The fixed foot of a floor-mounted robot arm, which also houses its cable connections. Datum: floor z = 0, turning axis x = y = 0, rear +y; mm.

- Floor: eight M20 bolts at (±265, ±200) and (±200, ±265); 20 H7 dowels at (265, 167) and (−265, −167).
- Turning reducer: seat at z = 112, 320 spigot, twelve M16 screws from below on a 260 circle, one 10 mm pin on it at +x.
- The turret turns above z = 187, within radius 226 up to z = 256; its stop lug sweeps to radius 315 above z = 256.
- Swinging stop: pivot at (0, 414, 254), a 29.9 bush sunk 20 deep with an M12 screw through it; two 25 mm pins at (±64.6, 353.1). At a stop one pin takes 41 kN and the pivot 19 kN.
- Connector panel: 490 × 228, upright at y = 452, centred at z = 128. A hatch in it, centred at x = 146, carries the encoders' batteries, which lie in a closed pocket 112 × 72.
- Inspection cover: 168 × 76, upright at x = −280, centred at z = 84.
- A cable bundle, 64 wide and 49 high, runs from the panel up the axis.
- Load: 25 kN·m tilting when the shoulder's drive stops the stretched arm at its peak (13 at rest), 7.8 kN·m turning.
- IP54; 800 a year.

The part is a drum, a foot and a box in one, and mostly hollow. At 800 a year I cast it in sand, in ductile iron, round cores that form the drum, the cable way and the connector box. The room above the deck has its own core, because the rim of the reducer's seat would lock a single one in its core box.

Tilting puts about 25,000 × 0.329 / 0.441 = 19 kN on the worst floor bolt, when the arm points along a diagonal, so the foot is a solid 40 mm with 23 mm holes. The reducer's screws see 4 × 25,000 / (12 × 0.26) = 32 kN each. They pass through a 24 mm deck that the drum's wall, about 13 mm thick, carries, and the open underside gives access to them. A 170 mm hole in the deck lets the cables up.

The drum stops at z = 183, 4 mm under the turret. Splash water that enters this gap runs into the trough round the reducer's seat, and without an outlet about 1 litre fills it up to the reducer's seal. So an 8 mm hole through the drum's front wall drains it. The hole lies at z = 109, its bottom 3 mm under the trough's floor, and still empties the trough if the core sits a little low. Thick bosses run down into the box under the stop's pivot and pins, because the 9 mm roof alone should not take 41 kN. A wall with a small window shuts the box off from the drum, so the cables can be sealed there.

The part in CadQuery (millimetres):

```python
"""Base."""

import math
import cadquery as cq

DRAFT = 1.0
LEAD = 0.8  # lead-in of bores and spigots
DOWEL_UNDER = 0.02
DRILL_POINT, JIG_POINT = 140, 118
PITCH = {6: 1.0, 8: 1.25, 12: 1.75}
CLEAR = {16: 17.5}
SPOTFACE = {16: 26}
TAP_DRILL = {6: 5, 8: 6.8, 12: 10.2}


def polar(r, angle):
    return r * math.cos(math.radians(angle)), r * math.sin(math.radians(angle))


def box(u0, u1, v0, v1, r=0):
    return [(u0, v0, r), (u1, v0, r), (u1, v1, r), (u0, v1, r)]


def centred(wide, high, u=0, v=0, r=0):
    return box(u - wide / 2, u + wide / 2, v - high / 2, v + high / 2, r)


def both_sides(half):
    """A whole outline from its half on +u."""
    return [*half, *((-p[0], *p[1:]) for p in reversed(half))]


def corner_arcs(corners):
    """For each corner (u, v) or (u, v, radius): where its rounding starts and ends, and its radius, negative in a right turn."""
    arcs = []
    for a, p, b in zip(corners[-1:] + corners, corners, corners[1:] + corners[:1]):
        r, at = p[2] if len(p) > 2 else 0, cq.Vector(*p[:2])
        u, v = (at - cq.Vector(*a[:2])).normalized(), (cq.Vector(*b[:2]) - at).normalized()
        turn = math.atan2(u.cross(v).z, u.dot(v))
        reach = r * math.tan(abs(turn) / 2)
        start, end = at - u * reach, at + v * reach
        arcs.append(((start.x, start.y), (end.x, end.y), math.copysign(r, turn)))
    return arcs


def outline(plane, corners):
    """Draws an outline with rounded corners on a workplane."""
    arcs = corner_arcs(corners)
    path = plane.moveTo(*arcs[-1][1])
    for start, end, r in arcs:
        path = path.lineTo(*start)
        if r:
            path = path.radiusArc(end, -r)
    return path.close()


def belt(plane, circles):
    """Draws a belt that runs anticlockwise round circles (u, v, radius)."""
    headings = []
    for (u0, v0, r0), (u1, v1, r1) in zip(circles, circles[1:] + circles[:1]):
        headings.append(math.degrees(math.atan2(v1 - v0, u1 - u0) - math.asin((r1 - r0) / math.hypot(u1 - u0, v1 - v0))))

    def on(circle, angle):
        u, v = polar(circle[2], angle)
        return circle[0] + u, circle[1] + v

    path = plane.moveTo(*on(circles[0], headings[0] - 90))
    for circle, heading, following in zip(circles[1:] + circles[:1], headings, headings[1:] + headings[:1]):
        wrap = (following - heading) % 360
        path = path.lineTo(*on(circle, heading - 90))
        path = path.threePointArc(on(circle, heading - 90 + wrap / 2), on(circle, heading - 90 + wrap))
    return path.close()


def prism(corners, axis, start, end):
    """Extrudes an outline along an axis from start to end."""
    if axis == "x":
        return outline(cq.Workplane("YZ", origin=(start, 0, 0)), corners).extrude(end - start)
    if axis == "y":
        return outline(cq.Workplane("XZ", origin=(0, start, 0)), corners).extrude(start - end)
    return outline(cq.Workplane("XY", origin=(0, 0, start)), corners).extrude(end - start)


def turned(profile):
    """Revolves a profile of (radius, height) about z."""
    return outline(cq.Workplane("XZ"), profile).revolve(360, (0, 0, 0), (0, 1, 0))


def drill(at, d, depth, point=0, sink=(), core=0, drilled=0):
    """Holes that start at the points of a workplane and run against its normal. sink: a counterbore's diameter and depth."""
    core, drilled = core or d, drilled or depth
    mouth = [(sink[0] / 2, 0), (sink[0] / 2, -sink[1]), (d / 2, -sink[1])] if sink else [(d / 2, 0)]
    foot = [(core / 2, -depth), (core / 2, -drilled)] if drilled > depth else []
    tip = core / 2 / math.tan(math.radians(point / 2)) if point else 0
    tool = turned([(0, 0), *mouth, (d / 2, -depth), *foot, (0, -drilled - tip)]).val()
    return at.eachpoint(lambda place: tool.moved(place), True)


def tapped(at, size, depth, sink=()):
    """Threads are plain, at the major diameter."""
    return drill(at, size, depth, DRILL_POINT, sink, TAP_DRILL[size], depth + 2 * PITCH[size])


# hollow cycloidal reducer size 420
CARRIER = 320  # diameter of the output spigot
OUT_BOLTS = (16, 260, 12, 15)  # size, circle, count, first angle
PIN_CIRCLE = 260  # of the dowel in the output face: the spigot centres, one dowel clocks
OUTPUT_PIN = (10, 20)
GAUGE = (6, 6)
REBATE = (11, 4.2)
MOUTH_R = 10
FOOT, FOOT_HIGH, BASE_PARTING = 300, 40, 8
FLOOR_HOLE, FLOOR_FAR, FLOOR_NEAR, DOWEL_NEAR, JACK_AT = 23, 265, 200, 167, 268  # for M20 floor bolts
BASE_PLAN = both_sides([(108, -270, 12), (138, -FOOT, 12), (FOOT - 16, -FOOT, 12), (FOOT, 16 - FOOT, 12), (FOOT, -148, 12), (274, -120, 12), (274, 120, 12), (FOOT, 148, 12), (FOOT, FOOT - 16, 12), (FOOT - 16, FOOT, 12)])
SOLE = [(292, 150, 10), (292, 218, 8), (218, 292, 8), (150, 292, 10), (124, 264, 8), (205, 205, 200), (264, 124, 8)]
BASE_TOP, BASE_DECK, DECK_THICK, DECK_HOLE, DECK_RIM = 183, 112, 24, 170, 14
BASE_DRUM = [(0, 20), (243, 20), (238, 106), (226, 166), (225, BASE_TOP), (0, BASE_TOP)]
BASE_ROOM = [(0, -1), (231, -1), (228, 62, 10), (208, BASE_DECK - DECK_THICK, 10), (DECK_HOLE / 2, BASE_DECK - DECK_THICK), (DECK_HOLE / 2, BASE_DECK + DECK_RIM),
             (174, BASE_DECK + DECK_RIM), (178, BASE_DECK - 4, 4), (222, BASE_DECK - 4, 6), (212, BASE_TOP + 1), (0, BASE_TOP + 1)]
SIDE_PAD, SIDE_PAD_HALF, SIDE_PAD_TOP, SIDE_PAD_FACE = 277, 104, 138, 280
SIDE_WINDOW, SIDE_SCREWS, SIDE_COVER, SIDE_WINDOW_Z = (126, 42), (150, 58), (168, 76), 84
NECK_HALF, BOX_HALF, BOX_FRONT, BOX_BACK, BOX_TOP, BOX_WALL = 166, 257, 274, 452, 250, 9
BOX_PLAN = both_sides([(NECK_HALF, BOX_FRONT, 14), (BOX_HALF, 320, 14), (BOX_HALF, BOX_BACK - 3, 12)])
BOX_MIDDLE, BOX_MOUTH, PANEL_SCREWS, PANEL_MIDDLE, BASE_PANEL = 128, (430, 170), (470, 208), 160, (490, 228)
DOG_AT = (0, 414, 254)
DOG_THICK = 25
DOG_HUB = 31
DOG_NECK = 16
DOG_BUSH = 30
DOG_SWING = 21
DOG_PIN = (25, 60)
DOG_SLEEVE = 45
DOG_PIN_REACH = 80
DOG_PIN_BOSS = 24
DOG_PILOT = 20
DOG_COS, DOG_SIN = polar(1, DOG_SWING)
DOG_PIN_AT = (DOG_AT[0] + (DOG_NECK + DOG_SLEEVE / 2) * DOG_COS + DOG_PIN_REACH * DOG_SIN,
              DOG_AT[1] + (DOG_NECK + DOG_SLEEVE / 2) * DOG_SIN - DOG_PIN_REACH * DOG_COS)
DOG_PAD = [(0, DOG_AT[1], DOG_HUB), (-DOG_PIN_AT[0], DOG_PIN_AT[1], DOG_PIN_BOSS), (*DOG_PIN_AT, DOG_PIN_BOSS)]
BOX_FRONT_WALL = (240, 252)
BASE_ENTRY = (80, 56)
BASE_ENTRY_Z = 53
EARTH_AT = (110, 404, 58)
EARTH_POST = (22, 20)
BOND_AT, BOND_BOSS = (BOX_HALF + 8, 418, 50), 11  # M8, for the work cell's bonding strap; its boss runs down to the parting
SKIRT_R = 226
BOARD_AT = (146, 0)
CELL_ROOM, CELL_FLOOR, CELL_WALL, LEAD_HOLE = (112, 72), 400, 8, (6, 410, BOX_MIDDLE)  # a closed pocket behind the hatch; radius, y and z of its grommet
CELL_SIDE = BOARD_AT[0] - CELL_ROOM[0] / 2 - REBATE[0]
SADDLE_Y = 166
SADDLE_SCREWS = 96


def rebate(size, u, v):
    return centred(size[0] + 2 * REBATE[0], size[1] + 2 * REBATE[0], u, v, MOUTH_R + REBATE[0])


def mouth(size, u, v, axis, face, inside):
    """The opening behind a panel, with the rebate for its foam strip."""
    out = math.copysign(1, face - inside)
    opening = prism(centred(*size, u, v, MOUTH_R), axis, inside, face)
    return opening.union(prism(rebate(size, u, v), axis, face - out * REBATE[1], face + out * 6))


def cast(corners, top, taper, edge):
    """A drafted block from the parting up to a rounded top edge."""
    block = outline(cq.Workplane("XY", origin=(0, 0, BASE_PARTING)), corners).extrude(top - BASE_PARTING, taper=taper)
    return block.faces(">Z").edges().fillet(edge)


def base_skin():
    boss = belt(
        cq.Workplane("YZ", origin=(BOX_HALF - 6, 0, 0)),
        [(BOND_AT[1], BOND_AT[2], BOND_BOSS), (BOND_AT[1], 0, BOND_BOSS + 1)],
    ).extrude(BOND_AT[0] + 1 - (BOX_HALF - 6))
    boss = boss.intersect(
        outline(cq.Workplane("XY", origin=(0, 0, BASE_PARTING)), box(0, BOND_AT[0], BOX_FRONT, BOX_BACK))
        .extrude(BOX_TOP - BASE_PARTING, taper=DRAFT)
    )

    skin = cast(BASE_PLAN, FOOT_HIGH, 2, 4)
    sole = outline(cq.Workplane("YX", origin=(0, 0, BASE_PARTING)), SOLE).extrude(BASE_PARTING, taper=2)
    for angle in (0, 90, 180, 270):
        skin = skin.union(sole.rotate((0, 0, 0), (0, 0, 1), angle))
    dog_pad = belt(cq.Workplane("XY", origin=(0, 0, BOX_TOP - 4)), DOG_PAD).extrude(DOG_AT[2] - BOX_TOP + 4, taper=5)
    return (
        skin
        .union(turned(BASE_DRUM))
        .union(cast(box(-SIDE_PAD, SIDE_PAD, -SIDE_PAD_HALF, SIDE_PAD_HALF, 10), SIDE_PAD_TOP, DRAFT, 4))
        .union(prism(both_sides([(SIDE_PAD_HALF + 24, 30), (SIDE_PAD_HALF - 6, 84)]), "x", -266, 266))
        .union(cast(box(2 - NECK_HALF, NECK_HALF - 2, 100, BOX_FRONT + 20, 12), BASE_TOP - 7, DRAFT, 5))
        .union(cast(BOX_PLAN, BOX_TOP, DRAFT, 4))
        .union(prism(centred(*BASE_PANEL, 0, BOX_MIDDLE, 8), "y", BOX_BACK - 20, BOX_BACK))
        .union(prism(centred(*SIDE_COVER, 0, SIDE_WINDOW_Z, 8), "x", 10 - SIDE_PAD, -SIDE_PAD_FACE))
        .union(dog_pad)
        .union(boss)
    )


def base_room():
    """The drum, the cable way and the connector box"""
    cell_half = CELL_ROOM[1] / 2 + REBATE[0]
    cell = box(CELL_SIDE, BOX_MOUTH[0] / 2 + CELL_WALL, BOX_MIDDLE - cell_half, BOX_MIDDLE + cell_half, 6)
    lead_hole = (
        cq.Workplane("YZ", origin=(CELL_SIDE, 0, 0))
        .center(*LEAD_HOLE[1:]).circle(LEAD_HOLE[0])
        .extrude(BOARD_AT[0] - CELL_SIDE)
    )
    dog_bosses = (
        cq.Workplane("XY", origin=(0, 0, BOX_TOP))
        .pushPoints([(x, y) for x, y, _ in DOG_PAD])
        .circle(DOG_PIN_BOSS - 1)
        .extrude(-47)
    )
    earth_post = centred(*EARTH_POST, EARTH_AT[0], EARTH_AT[1] - EARTH_POST[1] / 2, 4)
    return (
        turned(BASE_ROOM)
        .union(prism(box(-130, 130, 20, BASE_DECK - DECK_THICK - 3, 12), "y", 150, BOX_FRONT_WALL[0]))
        .union(prism(centred(*BASE_ENTRY, 0, BASE_ENTRY_Z, 8), "y", *BOX_FRONT_WALL))
        .union(prism(box(-150, 150, 19, 163, 12), "y", BOX_FRONT_WALL[1], 322))
        .union(prism(both_sides([(NECK_HALF - 8, BOX_FRONT + 13, 10), (BOX_HALF - 13, 328, 10), (BOX_HALF - 13, BOX_BACK - 22, 6)]), "z", BASE_PARTING + BOX_WALL, BOX_TOP - BOX_WALL))
        .union(mouth(BOX_MOUTH, 0, BOX_MIDDLE, "y", BOX_BACK, BOX_BACK - 30))
        .cut(prism(cell, "y", CELL_FLOOR - CELL_WALL, BOX_BACK - REBATE[1]))
        .union(prism(centred(*CELL_ROOM, BOARD_AT[0], BOX_MIDDLE, MOUTH_R), "y", CELL_FLOOR, BOX_BACK))
        .union(lead_hole)
        .union(prism(box(-88, 88, 22, 78, 12), "x", -258, 263))
        .union(mouth(SIDE_WINDOW, 0, SIDE_WINDOW_Z, "x", -SIDE_PAD_FACE, -244))
        .cut(dog_bosses)
        .cut(prism(earth_post, "z", BASE_PARTING, EARTH_AT[2] + EARTH_POST[0] / 2))
    )


SEAT_TOP = BASE_DECK + DECK_RIM
BASE_SEAT = [(0, SEAT_TOP), (CARRIER / 2 + LEAD, SEAT_TOP), (CARRIER / 2, SEAT_TOP - LEAD), (CARRIER / 2, BASE_DECK), (0, BASE_DECK)]

floor = cq.Workplane("XY").pushPoints([(i * a, j * b) for a, b in ((FLOOR_FAR, FLOOR_NEAR), (FLOOR_NEAR, FLOOR_FAR)) for i in (1, -1) for j in (1, -1)])
jack = cq.Workplane("XY", origin=(0, 0, FOOT_HIGH)).rarray(2 * JACK_AT, 2 * JACK_AT, 2, 2)
dowel = cq.Workplane("XY").pushPoints([(FLOOR_FAR, DOWEL_NEAR), (-FLOOR_FAR, -DOWEL_NEAR)])
reducer = cq.Workplane("YX", origin=(0, 0, BASE_DECK - DECK_THICK)).polarArray(OUT_BOLTS[1] / 2, OUT_BOLTS[3], 360, OUT_BOLTS[2])
reducer_pin = cq.Workplane("XY", origin=(PIN_CIRCLE / 2, 0, BASE_DECK))
gauge = cq.Workplane("XZ", origin=(0, -SKIRT_R, BASE_TOP - 11))
drain = cq.Workplane("XZ", origin=(0, -240, BASE_DECK - 3))
saddle = cq.Workplane("YX", origin=(0, SADDLE_Y, BASE_DECK - DECK_THICK)).pushPoints([(0, SADDLE_SCREWS / 2), (0, -SADDLE_SCREWS / 2)])
dog_pins = cq.Workplane("XY", origin=(0, 0, DOG_AT[2])).pushPoints([(s * DOG_PIN_AT[0], DOG_PIN_AT[1]) for s in (1, -1)])
panel = cq.Workplane("ZX", origin=(0, BOX_BACK, BOX_MIDDLE)).pushPoints([(i * PANEL_SCREWS[1] / 2, j * wide / 2) for wide in (PANEL_SCREWS[0], PANEL_MIDDLE) for i in (1, -1) for j in (1, -1)])
side = cq.Workplane("ZY", origin=(-SIDE_PAD_FACE, 0, SIDE_WINDOW_Z)).rarray(SIDE_SCREWS[1], SIDE_SCREWS[0], 2, 2)

base = (
    base_skin()
    .cut(base_room())
    .cut(turned(BASE_SEAT))
    .cut(floor.circle(FLOOR_HOLE / 2).extrude(FOOT_HIGH))
    .cut(jack.circle(24 / 2).extrude(BASE_PARTING - FOOT_HIGH))
    .cut(dowel.circle(20 / 2).extrude(FOOT_HIGH))
    .cut(drill(reducer, CLEAR[OUT_BOLTS[0]], DECK_THICK, sink=(SPOTFACE[OUT_BOLTS[0]], 1)))
    .cut(drill(reducer_pin, OUTPUT_PIN[0] - DOWEL_UNDER, OUTPUT_PIN[1] / 2 + 1, JIG_POINT))
    .cut(drill(gauge, *GAUGE, JIG_POINT))  # one of the two at each axis that a setting gauge bridges when the axis stands at zero
    .cut(drain.circle(8 / 2).extrude(-30))  # lets splash water out of the trough round the reducer's seat; cuts 3 into its floor
    .cut(tapped(saddle, 6, 12))
    .cut(tapped(cq.Workplane("XY", origin=DOG_AT), 12, DOG_PILOT + 19, sink=(DOG_BUSH, DOG_PILOT)))
    .cut(tapped(cq.Workplane("ZX", origin=EARTH_AT), 6, 12))
    .cut(tapped(cq.Workplane("YZ", origin=BOND_AT), 8, 13))
    .cut(drill(dog_pins, DOG_PIN[0] - DOWEL_UNDER, DOG_PIN[1] - DOG_THICK + 1, JIG_POINT))
    .cut(tapped(panel, 6, 13))
    .cut(tapped(side, 6, 13))
)

result = base
```
